In a mains box, a 50 mm high carrier plate for breakers is held at one end only while the front panel is off, and its free end needs a prop against the box's back, 60 a year, so that it doesn't give way when someone tightens terminals with a 50 N push. The plate's rear face and the back's inner face are parallel and 61.3 mm apart. Seen from the front, the plate has two M4 threads one above the other, 30 mm apart, and the back has two 4.5 mm holes at the same heights, 28 mm further right; the prop is screwed to the plate from behind on the bench, and later to the box from outside, when nobody can reach in to hold a nut.

The push runs straight from plate to back, so the prop is a Z: a web across the 61.3 mm gap and a flange at each end. It is folded from 2 mm steel, as high as the plate.

The web stands midway between the two screw lines, 14 mm from each. The push bends a flange with 50 × 14 / (50 × 2² / 6) = 21 MPa, which is little for this steel.

The flanges point opposite ways for the sake of the screwdriver. On the bench the head's two screws go in from behind, past the foot. A channel with both flanges on one side would cover them.

The head has plain 4.5 mm holes. The foot has 5.4 mm holes for clinch nuts, so its screws can be driven from outside the closed-in box.

The part in build123d (millimetres):

```python
"""Bridge stay. Z bracket from the breakers' carrier plate to the box's back: it takes the screwdriver's push while the front panel is off.
x runs to the right, y up and z to the front, from the middle of the front panel's rear face."""

from build123d import *

PANEL_T = 3
CLEAR = {2.9: 3.2, 3: 3.4, 4: 4.5, 5: 5.5, 6: 6.6, 10: 11, 12: 13.5}
CLINCH = {3: (4.2, 6.3, 1.5), 4: (5.4, 7.9, 2), 5: (6.4, 8.7, 2), 6: (8.7, 11, 4)}  # shank, body, height
THIN_T = 1.2
THICK_T = 2
SHELF_W = 438
RAIL_DEEP = 7.5
NOSE_Z = 62
NOSE_PROUD = 6
RAIL_Z = PANEL_T + NOSE_PROUD - NOSE_Z
MAINS_BOX = (SHELF_W, 170, 125)
MAINS_BRIDGE_H = 50
STAY_X, STAY_FLANGE, STAY_SCREWS = -97, 24, (14, 15)  # the web's middle; the flanges' reach from it; their screws, across from it and up or down


def fold(points, t):
    """Section of a sheet that lies to the left of the line through the points; each bend has an inside radius of t."""
    line = [Vector(p) for p in points]
    ways = [(b - a).normalized() for a, b in zip(line, line[1:])]
    left = [Vector(-w.Y, w.X) for w in ways]
    other = [p + (a + b) * (t / (1 + a.dot(b))) for p, a, b in zip(line, left[:1] + left, left + left[-1:])]
    with BuildSketch() as section:
        Polygon(*line, *other[::-1], align=None)
        for p, q, a, b in zip(line[1:], other[1:], ways, ways[1:]):
            outer, inner = (p, q) if a.cross(b).Z > 0 else (q, p)
            fillet(section.vertices().sort_by_distance(inner)[0], t)
            fillet(section.vertices().sort_by_distance(outer)[0], 2 * t)
    return section.sketch


def pierce(points, d, plane=Plane.XY, depth=1000):
    """Round holes, so deep to both sides of the plane."""
    with BuildSketch(plane) as holes:
        with Locations(*points):
            Circle(d / 2)
    extrude(holes.sketch, depth, both=True, mode=Mode.SUBTRACT)


BRIDGE_Z = RAIL_Z - RAIL_DEEP
STAY_HEAD, STAY_FOOT = ([(STAY_X + side * STAY_SCREWS[0], s * STAY_SCREWS[1]) for s in (-1, 1)] for side in (-1, 1))

web, head, foot = STAY_X - THICK_T / 2, BRIDGE_Z - 2 * THICK_T, THIN_T - MAINS_BOX[2]
with BuildPart() as stay:
    extrude(Plane.XZ * fold([(STAY_X - STAY_FLANGE, head), (web, head), (web, foot), (STAY_X + STAY_FLANGE, foot)], THICK_T), MAINS_BRIDGE_H / 2, both=True)
    pierce(STAY_HEAD, CLEAR[4])
    pierce(STAY_FOOT, CLINCH[4][0])

result = stay.part
```
